- Links shoulder and elbow of a welding robot: parallel axes, 600 mm apart. From the shoulder axis, x runs along it, z to the elbow, y across.
- Gearbox faces at x 107. Shoulder: 60 mm pilot, twelve M10 on 106. Elbow: 40 mm pilot, eight M8 on 76. Both: 6 mm dowel at +y, midway between screws; M10 grease outlet plug on the axis, taken out through the arm. Their cases, 183 and 145 mm across, end at x 105.
- Peak torques 1,500 and 412 N·m.
- Feeder plate at x 80: M8 at y ±45, z 240 and 350. Accessories at x 74: M5 at y ±51.5, z 390 and 438.
- Cable holders at x 147: M5 at y ±35, z 122 and 498.
- The elbow's buffered peg, 26 mm across, circles at radius 89, up to x 94. It needs 315° free and a stop in the remaining sector, centred 222.5° from +y.
- The shoulder's buffered stop pin, 40 mm across, circles at radius 128, up to x 131. It needs 250° free, centred −88.5° from +y, and a stop past each end.
- Gauge holes, 6 mm: radius 98 at −30° (shoulder), 84 at 125° (elbow).
- 500 a year; the shoulder lifts its weight.

The shoulder lifts this part, so it is aluminium A356. At 500 a year it is sand-cast, with seats and holes milled afterwards.

Both gearboxes lie on the same side, so the arm is a channel open toward them. Three drafted pockets, mostly 46 mm deep, leave the mould without cores. The waist is 116 mm wide with side walls about 11 mm thick at the rim. Counting only those two walls, 1,500 N·m gives about 32 MPa.

The 12 mm ribs between the pockets lie at z 240 and 350, under the feeder's screws, and the pockets' 22 mm corners leave metal round the threads. Each hub has a 20 mm floor under its screw heads, recessed from outside.

Round the elbow the casting is cut back to x 96, so that the peg passes. One lug, 42 mm wide, stands in the free sector and stops it both ways. The shoulder's pin meets the arm's own flanks beside the hub, where the casting is solid, about 2° and 5° past its travel. A shallow groove along the outer face takes the cables.

The model, in CadQuery:

```python
"""Upper arm."""

import math
import cadquery as cq

WAYS = {"+X": (1, 0, 0), "-X": (-1, 0, 0)}
PITCH = {5: 0.8, 8: 1.25}
CLEAR = {8: 9, 10: 11}  # ISO 4762 screws and their holes
LEAD_IN = 0.5
DRILL_POINT = 140


def facing(way, at=(0, 0, 0)):
    return cq.Plane(origin=at, xDir=(0, 1, 0), normal=WAYS[way])


def polar(radius, angle):
    return radius * math.cos(math.radians(angle)), radius * math.sin(math.radians(angle))


def around(x, z, radius, angle):
    """A point on a hub, by its radius and angle about the joint's axis."""
    dy, dz = polar(radius, angle)
    return x, dy, z + dz


def evenly(count, start=0):
    return [start + k * 360 / count for k in range(count)]


UPPER_ARM = 600
J3_RANGE = (-225, 90)  # from upper arm upright, forearm level
J2_FLANGE = 35
J2_UNIT = (60, 10, 106, evenly(12, 15))  # pilot's diameter; outlet's bolts, their circle and angles
J3_UNIT = (40, 8, 76, evenly(8, 22.5))
PROUD, PILOT, DOWEL = 2, 4, 6  # the carrier beyond the case; its pilot's length; its dowel
J2_FACE = 70
J2_ZERO = (98, -30)  # radius, angle
HOLDER_PITCH = 70
ARM_INNER, ARM_PARTING, ARM_OUTER, ARM_RIDGE = 80, 128, 147, 160
ARM_SEAT = J2_FACE + J2_FLANGE + PROUD
ARM_PAD_X, ARM_PAD_Z = 74, (368, 460)  # raised seat for equipment on the inner side
HUB_R, WAIST_R = (92, 72), 1900
RIDGE_Z, GROOVE_FLOOR, HOLDER_Z = (142, 478), 136, (122, 498)
ARM_POCKETS, POCKET_FLOOR = ((112, 234, 102), (246, 344, 94), (356, 508, 92)), 126  # from z, to z, width
HUB_FLOOR, HUB_RECESS = 127, (132, 100)
HUBS = ((J2_UNIT, 0), (J3_UNIT, UPPER_ARM))
J3_ZERO, J3_PEG = (84, 125), (89, 110)  # radius, angle
J3_LUG = (104, J3_PEG[1] + sum(J3_RANGE) / 2 + 180, 42)  # reach, angle, width: it stands in the sector that the elbow's peg never enters
PEG_TRACK = (106, 96)  # radius and floor of the peg's way across the arm


def turn(profile, plane):
    """Revolves a closed (radius, z) profile about the plane's normal."""
    return (
        cq.Workplane(cq.Plane(plane.origin, plane.xDir, plane.yDir * -1))
        .polyline(profile)
        .close()
        .revolve(360, (0, 0), (0, 1))
    )


def slab(w, h, r):
    return cq.Sketch().rect(w, h).vertices().fillet(r)


def holes(way, points, profile):
    """Cutters of one (radius, z) profile, with their mouths at the points."""
    tool = turn(profile, cq.Plane.XY()).val()
    return cq.Compound.makeCompound([tool.moved(facing(way, p).location) for p in points])


def drilled(way, points, d, depth):
    return holes(way, points, [(0, 0), (d / 2, 0), (d / 2, -depth), (0, -depth)])


def blind(way, points, d, depth, core, core_depth):
    """core, core_depth: the drill under a tap or reamer."""
    tip = core_depth + core / 2 / math.tan(math.radians(DRILL_POINT / 2))
    return holes(way, points, [(0, 0), (d / 2, 0), (d / 2, -depth), (core / 2, -depth), (core / 2, -core_depth), (0, -tip)])


def tapped(way, points, size, depth):
    pitch = PITCH[size]
    return blind(way, points, size, depth, round(size - pitch + 0.001, 1), depth + 3 * pitch)


def reamed(way, points, d, depth):
    return blind(way, points, d, depth, d - 0.2, depth + 1)


def bore(way, centre, d, depth):
    """A bore with a lead-in at its mouth."""
    return turn([(0, 0), (d / 2 + LEAD_IN, 0), (d / 2, -LEAD_IN), (d / 2, -depth), (0, -depth)], facing(way, centre))


def arm_outline(x, inset):
    """Both hubs, joined by a long hollow arc on each side."""
    low, high = HUB_R[0] + WAIST_R, HUB_R[1] + WAIST_R
    z = (low ** 2 - high ** 2 + UPPER_ARM ** 2) / (2 * UPPER_ARM)
    centre, top = cq.Vector(math.sqrt(low ** 2 - z ** 2), z), cq.Vector(0, UPPER_ARM)
    a = centre.normalized() * (HUB_R[0] - inset)
    b = top + (centre - top).normalized() * (HUB_R[1] - inset)
    waist = centre.x - WAIST_R - inset
    return (
        cq.Workplane("YZ")
        .workplane(offset=x)
        .moveTo(-a.x, a.y)
        .threePointArc((0, inset - HUB_R[0]), (a.x, a.y))
        .threePointArc((waist, z), (b.x, b.y))
        .threePointArc((0, UPPER_ARM + HUB_R[1] - inset), (-b.x, b.y))
        .threePointArc((-waist, z), (-a.x, a.y))
        .close()
        .val()
    )


def hub_ear(z, reach, angle, width, start):
    """A drafted ear on a hub's rim, from x = start to just past the parting."""
    dy, dz = polar(reach - 25, angle)
    sections = [
        slab(50 - 2 * inset, width - 2 * inset, 7.5 - inset).moved(cq.Location(cq.Vector(dy, z + dz, x), cq.Vector(0, 0, 1), angle))
        for x, inset in ((start, (ARM_PARTING - start) / 40), (ARM_PARTING, 0), (ARM_PARTING + 4, 0.2))
    ]
    return cq.Workplane("YZ").placeSketch(*sections).loft(ruled=True)


def upper_arm_body():
    middle, length = sum(RIDGE_Z) / 2, RIDGE_Z[1] - RIDGE_Z[0]
    top = ARM_PAD_X - 2

    def at(x, z):
        return facing("+X", (x, 0, z))

    def level(x):
        return cq.Location(cq.Vector(0, middle, x))

    outlines = [arm_outline(top, 1.4), arm_outline(ARM_PARTING, 0), arm_outline(ARM_OUTER, 0.6)]
    body = cq.Workplane(obj=cq.Solid.makeLoft(outlines, True)).faces(">X").edges().fillet(9)

    pad = [(ARM_INNER, ARM_PAD_Z[0]), (ARM_PAD_X, ARM_PAD_Z[0]), (ARM_PAD_X, ARM_PAD_Z[1]), (ARM_INNER, ARM_PAD_Z[1])]
    body = body.cut(
        cq.Workplane("XZ")
        .polyline([(0, 0), (ARM_INNER, 0), *pad, (ARM_INNER, UPPER_ARM), (0, UPPER_ARM)])
        .close()
        .extrude(100, both=True)
    )
    for radius, z in zip(HUB_R, (0, UPPER_ARM)):
        horns = [(ARM_SEAT, 0.8 * radius), (top, 0.93 * radius), (top, -0.93 * radius), (ARM_SEAT, -0.8 * radius)]
        body = body.cut(cq.Workplane("XZ", origin=(0, 0, z)).polyline(horns).close().extrude(100, both=True))

    body = body.cut(turn([(0, -30), (PEG_TRACK[0] + 2, -30), (PEG_TRACK[0], 0), (0, 0)], at(PEG_TRACK[1], UPPER_ARM)))
    body = body.union(hub_ear(UPPER_ARM, *J3_LUG, ARM_INNER + 1))
    for radius, z, (zero_r, angle) in zip(HUB_R, (0, UPPER_ARM), (J2_ZERO, J3_ZERO)):
        body = body.cut(turn([(0, -40), (radius + 8, -40), (radius + 4, 0), (0, 0)], at(ARM_SEAT, z)))  # room for the reducer's case
        body = body.union(hub_ear(z, zero_r + 8, angle, 16, ARM_SEAT))

    ridge = (
        cq.Workplane("YZ")
        .placeSketch(slab(96, length, 20).moved(level(ARM_OUTER - 1)), slab(58, length - 50, 12).moved(level(ARM_RIDGE)))
        .loft()
    )
    groove = (
        cq.Workplane("YZ")
        .placeSketch(slab(32, length - 60, 12).moved(level(GROOVE_FLOOR)), slab(40, length + 70, 16).moved(level(ARM_RIDGE + 1)))
        .loft()
    )
    body = body.union(ridge).cut(groove)

    for z0, z1, width in ARM_POCKETS:
        pocket = (
            cq.Workplane(at(top, (z0 + z1) / 2))
            .placeSketch(slab(width, z1 - z0, 22))
            .extrude(POCKET_FLOOR - top, taper=2)
            .faces(">X")
            .edges()
            .fillet(5)
        )
        body = body.cut(pocket)
    return body


arm = upper_arm_body()

for ((pilot_d, out_bolt, out_circle, out_angles), z), recess in zip(HUBS, HUB_RECESS):
    arm = arm.cut(bore("+X", (ARM_OUTER, 0, z), recess, ARM_OUTER - HUB_FLOOR))
    arm = arm.cut(bore("-X", (ARM_SEAT, 0, z), pilot_d, PILOT + 0.5))
    bolts = [around(HUB_FLOOR, z, out_circle / 2, a) for a in out_angles]
    arm = arm.cut(drilled("+X", bolts, CLEAR[out_bolt], HUB_FLOOR - ARM_SEAT))
    arm = arm.cut(reamed("-X", [(ARM_SEAT, out_circle / 2, z)], DOWEL, 7))

ARM_DRAINS = drilled("+X", [(GROOVE_FLOOR, 0, z) for z in (190, 270, 320, 380, 430)], 6.5, GROOVE_FLOOR - POCKET_FLOOR)  # for the machining fixture, then for cable ties
ARM_VENTS = drilled("+X", [(HUB_FLOOR, 0, z) for _, z in HUBS], 14, HUB_FLOOR - ARM_SEAT)  # over the reducers' outlet plugs
ARM_ZEROS = drilled("-X", [around(ARM_SEAT, z, *zero) for zero, (_, z) in zip((J2_ZERO, J3_ZERO), HUBS)], 6, ARM_PARTING + 4 - ARM_SEAT)
ARM_HOLDER_TAPS = tapped("+X", [(ARM_OUTER, s * HOLDER_PITCH / 2, z) for z in HOLDER_Z for s in (-1, 1)], 5, 11.5)
ARM_BRACKET_TAPS = tapped("-X", [(ARM_INNER, y, z) for y in (-45, 45) for z in (240, 350)], 8, 18)
ARM_PAD_TAPS = tapped("-X", [(ARM_PAD_X, y, z) for y in (-51.5, 51.5) for z in (390, 438)], 5, 10)

for pattern in (ARM_DRAINS, ARM_VENTS, ARM_ZEROS, ARM_HOLDER_TAPS, ARM_BRACKET_TAPS, ARM_PAD_TAPS):
    arm = arm.cut(pattern)

result = arm
```
